When our robot lifts a luggage trolley, two pins on its lid must draw the trolley into place. They stand 410 apart, and you design the pin. Heights are from the lid's top.

The trolley has a steel plate, 5 thick, with a round hole of 33 over one pin and a slot of 33 x 35 over the other. The robot arrives up to 8 mm off. While it drives in, the plate's underside is at 38, and I want at least 10 mm of air over the pin. Once seated, the underside is at 3.

In a hard stop one pin may take 250 N sideways. The lid is 5 thick with a hole of 8.5, open from below. The pins see thousands of dockings against painted steel. Quantity: 120 a year.

Rubbing on steel at every docking would soon strip a coating, so the pin is plain stainless, turned from bar.

Its body is 32 in diameter, 0.5 mm of play all round in the 33 mm hole. From a height of 5 it tapers over 18 mm to a tip of 13. The tip enters as long as the error is below (33 - 13) / 2 = 10 mm, against the 8 asked. The cone leans 28 degrees from the axis, steep enough for the plate to slide down it.

Seated, the plate starts at 3, so 2 mm of straight pin stand in the hole and take the side load: 250 / (32 x 2) = 4 MPa. At 23 high, the pin passes 15 mm under the waiting trolley. An M8 thread runs right through, for a screw from below.

The model, in FreeCAD:

```python
"""Locating pin."""

import FreeCAD as App
import Part
from FreeCAD import Vector

PIN_CONE = (9.5, 18)
LOCATING_PIN = (32, 8, 23)  # outside diameter, bore, height
edge = 0.5

(d, bore, high), (draw_in, cone) = LOCATING_PIN, PIN_CONE

# half section as (r, z), its standing edges broken
half_section = [
    (bore / 2 + edge, 0),
    (d / 2 - edge, 0),
    (d / 2, edge),
    (d / 2, high - cone),
    (d / 2 - draw_in, high),
    (bore / 2 + edge, high),
    (bore / 2, high - edge),
    (bore / 2, edge),
]
points = [Vector(r, 0, z) for r, z in half_section]
section = Part.Face(Part.makePolygon(points + [points[0]]))
pin = section.revolve(Vector(0, 0, 0), Vector(0, 0, 1), 360)

result = pin
Part.show(result)
```
